- Lines the recess in the rear skin of a compressor cabinet, where users connect gas lines and cables. Two identical pieces line one recess; 2,400 a year.
- Datum: the skin's outer face. The skin is 1.5 thick, and its opening is 420 wide and 291.5 high.
- At the bottom of the recess stand two plates, their faces 24 behind the datum. They end 1 inside the opening's outline all round.
- Behind them, cross rails begin at 25.5 and posts at 27.5. The skin comes off toward the rear with its lining.
- The skin's side flanges leave 13.5 free beside the opening.
- No finger may get past the plates into the cabinet.
- Load: knocks from spanners and hose ends. The lining is in view, in indoor air.

Without a lining, a slot 22.5 deep would stay open between the skin's back and the plates' faces, wide enough for a finger. 

I split the frame into two equal angles, each with one long side, one upright side and one bend. Turned half round, the second piece completes the first: each upright stops at the opening's edge, and the other piece's long side covers its end. So one blank and one fold serve all four sides.

The material is DC01, 1.5 thick like the skin. Laser cut and folded, both pieces are welded to the skin's back and powder coated with it, so the recess has one colour.

The inner faces lie flush with the opening, 420 × 291.5. The depth of 22.5 brings the edge level with the plates' faces. It ends 1.5 before the rails, so the skin seats on the frame without the lining touching first.

CAD program (build123d, mm):

```python
"""Reveal. Half the lining of the recess: sill and right jamb, or head and left jamb. Origin at the middle of the opening, on the skin's back, 1.5 behind the datum; y runs into the cabinet, z up."""

from build123d import *

X = Vector(1, 0, 0)
Z = Vector(0, 0, 1)
CUT = Mode.SUBTRACT
SHEET = 1.5
SHEET_BEND = 1.5
RECESS_HALF, RECESS_SILL, RECESS_HEAD, RECESS_DEPTH = 210, 323.5, 615, 24
RECESS_HIGH = RECESS_HEAD - RECESS_SILL


def block(x0, x1, y0, y1, z0, z1, mode=Mode.ADD):
    with Locations(((x0 + x1) / 2, (y0 + y1) / 2, (z0 + z1) / 2)):
        Box(abs(x1 - x0), abs(y1 - y0), abs(z1 - z0), mode=mode)


def fold(start, end, out, up, leg, t=SHEET, radius=SHEET_BEND, ears=(0, 0)):
    """A bend of 90 degrees and its flange. start, end: where the outer faces would meet; out: away from the flat; up: along the flange; ears widen the flange past the bend."""
    start, end, knee = Vector(start), Vector(end), radius + t
    along, plane = (end - start).normalized(), Plane(origin=start, x_dir=out, z_dir=out.cross(up))
    with BuildSketch(plane) as bend:
        with Locations((-knee, knee)):
            Circle(knee)
            Circle(radius, mode=CUT)
            Rectangle(knee, knee, align=(Align.MIN, Align.MAX), mode=Mode.INTERSECT)
    extrude(bend.sketch, amount=(end - start).length, dir=along)
    near, far = start - along * ears[0] + up * knee, end + along * ears[1] + up * leg - out * t
    block(near.X, far.X, near.Y, far.Y, near.Z, far.Z)


low, deep = -RECESS_HIGH / 2 - SHEET, RECESS_DEPTH - SHEET
with BuildPart() as part:
    block(-RECESS_HALF - SHEET, RECESS_HALF - SHEET_BEND, 0, deep, low, low + SHEET)
    fold((RECESS_HALF + SHEET, 0, low), (RECESS_HALF + SHEET, deep, low), X, Z, RECESS_HIGH + SHEET)

result = part.part
```
